This part carries a tractor's steered drive unit from above, between the chassis side plates. The datum is the steering axis at the height of the supporting ledges' tops.

- Side plates: inner faces 228 mm to each side.
- Ledges: M10 threads 208 mm to each side, 10 and 160 mm behind the axis.
- Cross wall: 178 to 188 mm behind the axis, its top 1.5 mm below the datum.
- Slewing bearing: outer ring 210 mm, top face 3 mm above the datum, eight M8 screws on a 187 mm circle. It must stay flat and central.
- The bearing's inner screws, on a 112 mm circle, and a cable bundle need access through the middle.
- A hood spring's hanger sits below, 152 mm to one side and 100 mm ahead. Two lid feet stand on top, 82 mm out and 112 mm ahead.
- Three 12 mm position switches stand 142 mm from the axis: one straight behind it, and one 100 degrees round from there to each side.
- Two steering stop blocks sit below, 130 mm to each side and 57 mm ahead, each on two M8 screws from above.
- Switchgear, a circuit board, two cover brackets and a cable clip stand on top.
- Loads: 2,550 N upward, 810 N m tilting.
- 120 a year; removable.

Flatness under the bearing decides how this is made. The plate is laser-cut from 15.9 mm S235 and drilled for screws, as welding it into the chassis could warp it. Its edges stay 1.5 mm off the side plates, and four 11 mm holes meet the ledges.

The bearing sits in a register 210.05 mm across and 3 mm deep in the underside. It is milled last, after the hanger's weld. A 160 mm opening gives access to the inner screws and lets the cables through. A tongue reaches 122 mm ahead of the axis for hanger and lid feet.

The weakest section runs through the axis. Less the opening and switch hole, 137 mm of width remains, 12.9 mm thick at the register. The wheel load over the 416 mm between screws gives 265 N m, or about 70 MPa. A sideways tilt adds half its 810 N m here, another 107 MPa. The sum, 177 MPa, stays under the steel's yield of 235 MPa, but is to be tested with the bearing bolted on. The remaining top surface has tapped holes for switchgear.

The model, in build123d:

```python
"""Bridge. The slewing bearing hangs under it, and the switchgear stands on it. It is screwed in, so that no weld warps the bearing's seat.

The origin lies on the underside, level with the ledges' tops and 62 mm ahead of the steering axis; +Y points to the rear.
"""

import math
from build123d import *

Z = Vector(0, 0, 1)
SIDES = (-1, 1)  # right, left
ON = (Align.CENTER, Align.CENTER, Align.MIN)
UNDER = (Align.CENTER, Align.CENTER, Align.MAX)


def sin(degrees):
    return math.sin(math.radians(degrees))


def cos(degrees):
    return math.cos(math.radians(degrees))


WALL = 9.53
PLATE = 12.7
HEAVY = 15.88
LEAD_IN = 0.6
CLEAR = {3: 3.4, 4: 4.5, 5: 5.5, 6: 6.6, 8: 9, 10: 11, 12: 13.5}  # ISO 273, medium
SHOULDER_SCREW_Y = 243
LID_FOOT_X = 82
LID_SCREW_Y = -50
STRUT_X = 152
FRAME_X = 228  # inner face of the side plates
FRAME_FRONT = -20
CROSS_Y = 240
STEER_Y = 62
BRACKET_X = 180
DRIVE_D = 250
CASE_UP = 291
TABLE_Z = DRIVE_D / 2 + CASE_UP  # underside of the turntable
TABLE_TOP = TABLE_Z + HEAVY
HUB_H = 22
RING_BORE = 160
SLEW_OD = 210
SLEW_B = 25
SLEW_OUT = 187
SLEW_HOLES = 12
SLEW_Z = TABLE_TOP + HUB_H
SLEW_SEAT = (SLEW_OD + 0.05, 3)  # a register in the bridge's underside, cut before the bridge is screwed in
BRIDGE_Z = SLEW_Z + SLEW_B - SLEW_SEAT[1]
BRIDGE_TOP = BRIDGE_Z + HEAVY
BRIDGE_FRONT, BRIDGE_REAR, BRIDGE_PLAY = -60, CROSS_Y + WALL, 1.5  # it lies on two ledges, clear of side plates and cross wall
BRIDGE_LEDGE, BRIDGE_BOLT_X, BRIDGE_BOLT_PITCH = (38, 186), 208, 150
BRIDGE_LEDGE_Y = CROSS_Y - BRIDGE_LEDGE[1] / 2
STEER_SWITCH = 95
STEER_STOP = 100
SWITCH_HOLE = 12.5
STOP_POST_R, STOP_POST_D, STOP_BLOCK = 142, 24, (30, 44, PLATE)
CLIP_HX = 20.5
CLIP_AT = (12, 234)
CONTACTORS_AT, CHARGER_AT, DIODE_AT = [(-100, 212), (-46, 212)], (75, 212), (-188, 139)
FUSE_ROW = 24  # at the bridge's front, in reach under the hood
CHARGE_FUSE_AT, *BRANCH_FUSES_AT = [(x, FUSE_ROW) for x in (-205, -184, -163)]  # charging, converter, steering driver
BRANCH_SCREW = 26
CONTACTOR_SCREW = 29
DIODE_SCREW = 40
BOARD_AT = (188, 148)
BOARD_W = 130
BOARD_L = 72
BOARD_INSET = 4.5
STANDOFF = 10


def flipped(points):
    return [(-x, *rest) for x, *rest in points]


def whole(half):
    """An outline from its half on +X."""
    return [*half, *flipped(half)[::-1]]


def grid(a, b):
    return [(s * a, t * b) for s in SIDES for t in SIDES]


def ring_of(diameter, count, start=0):
    return [(diameter / 2 * cos(start + 360 * k / count), diameter / 2 * sin(start + 360 * k / count)) for k in range(count)]


def lead_in(diameter):
    """The chamfer at the mouth of a bore that goes down from the present places."""
    Cone(diameter / 2 - LEAD_IN, diameter / 2 + LEAD_IN, 2 * LEAD_IN, align=UNDER, mode=Mode.SUBTRACT)


OVER = Rot(180, 0, 0)  # turns a place over, to face the other way


def round_steering(angle, radius):
    """A point at an angle from straight behind the steering axis."""
    return (-radius * sin(angle), STEER_Y + radius * cos(angle))


STEERING = Pos(0, STEER_Y, 0)
SLEW_BOLTS = [p for k, p in enumerate(ring_of(SLEW_OUT, SLEW_HOLES)) if k % 3]  # through the bridge; the other four hold the ring gear
LIMIT_ANGLE = STEER_SWITCH + math.degrees(math.asin(STOP_POST_D / 2 / STOP_POST_R))  # a limit switch trips at the post's leading edge
SWITCHES_AT = [round_steering(a, STOP_POST_R) for a in (0, LIMIT_ANGLE, -LIMIT_ANGLE)]
STOP_BLOCKS = [STEERING * Rot(0, 0, s * STEER_STOP) * Pos(-s * (STOP_POST_D + STOP_BLOCK[1]) / 2, STOP_POST_R - 4, BRIDGE_Z - STOP_BLOCK[2]) for s in SIDES]
STOP_SCREWS = [(s * 11, 0) for s in SIDES]
BRACKET_SCREWS = [(BRACKET_X - x, 0) for x in (16, 36)]
BOARD = Pos(*BOARD_AT, BRIDGE_TOP + STANDOFF) * Rot(0, 0, 90)
BOARD_HOLES = grid(BOARD_W / 2 - BOARD_INSET, BOARD_L / 2 - BOARD_INSET)
BRIDGE_UNITS = [([DIODE_AT], DIODE_SCREW), ([CHARGE_FUSE_AT, *BRANCH_FUSES_AT], BRANCH_SCREW), ([*CONTACTORS_AT, CHARGER_AT], CONTACTOR_SCREW)]
BRIDGE_UNIT_SCREWS = [(x, y + s * half) for places, half in BRIDGE_UNITS for x, y in places for s in SIDES]
LID_SCREWS = [(s * LID_FOOT_X, LID_SCREW_Y) for s in SIDES]
CLIP_POST_AT = (CLIP_AT[0] + CLIP_HX, CLIP_AT[1])
BRIDGE_BOLTS = [(x, BRIDGE_LEDGE_Y + y) for x, y in grid(BRIDGE_BOLT_X, BRIDGE_BOLT_PITCH / 2)]

edge = FRAME_X - BRIDGE_PLAY
with BuildPart() as bridge:
    with BuildSketch():
        Polygon(*whole([(edge, BRIDGE_REAR), (edge, FRAME_FRONT + 6), (STRUT_X, FRAME_FRONT + 6), (STRUT_X, BRIDGE_FRONT)]), align=None)
        with Locations((0, STEER_Y)):
            Circle(RING_BORE / 2, mode=Mode.SUBTRACT)
            with Locations(SLEW_BOLTS):
                Circle(CLEAR[8] / 2, mode=Mode.SUBTRACT)
        for places, d in ((BRIDGE_BOLTS, CLEAR[10]), (SWITCHES_AT, SWITCH_HOLE), ([tuple((block * Pos(*p)).position)[:2] for block in STOP_BLOCKS for p in STOP_SCREWS], CLEAR[8]),
                          ([*BRIDGE_UNIT_SCREWS, CLIP_POST_AT] + [(s * x, SHOULDER_SCREW_Y + y) for s in SIDES for x, y in BRACKET_SCREWS], 5), (LID_SCREWS, 6)):  # M5, M6
            with Locations(places):
                Circle(d / 2, mode=Mode.SUBTRACT)
    extrude(amount=HEAVY, dir=Z)
    with Locations((0, STEER_Y)):
        Cylinder(SLEW_SEAT[0] / 2, SLEW_SEAT[1], align=ON, mode=Mode.SUBTRACT)
        with Locations(OVER):
            lead_in(SLEW_SEAT[0])
    with Locations([Pos(0, 0, -BRIDGE_Z - STANDOFF) * BOARD * Pos(*p) for p in BOARD_HOLES]):
        Hole(1.5, 9)  # M3

result = bridge.part
```
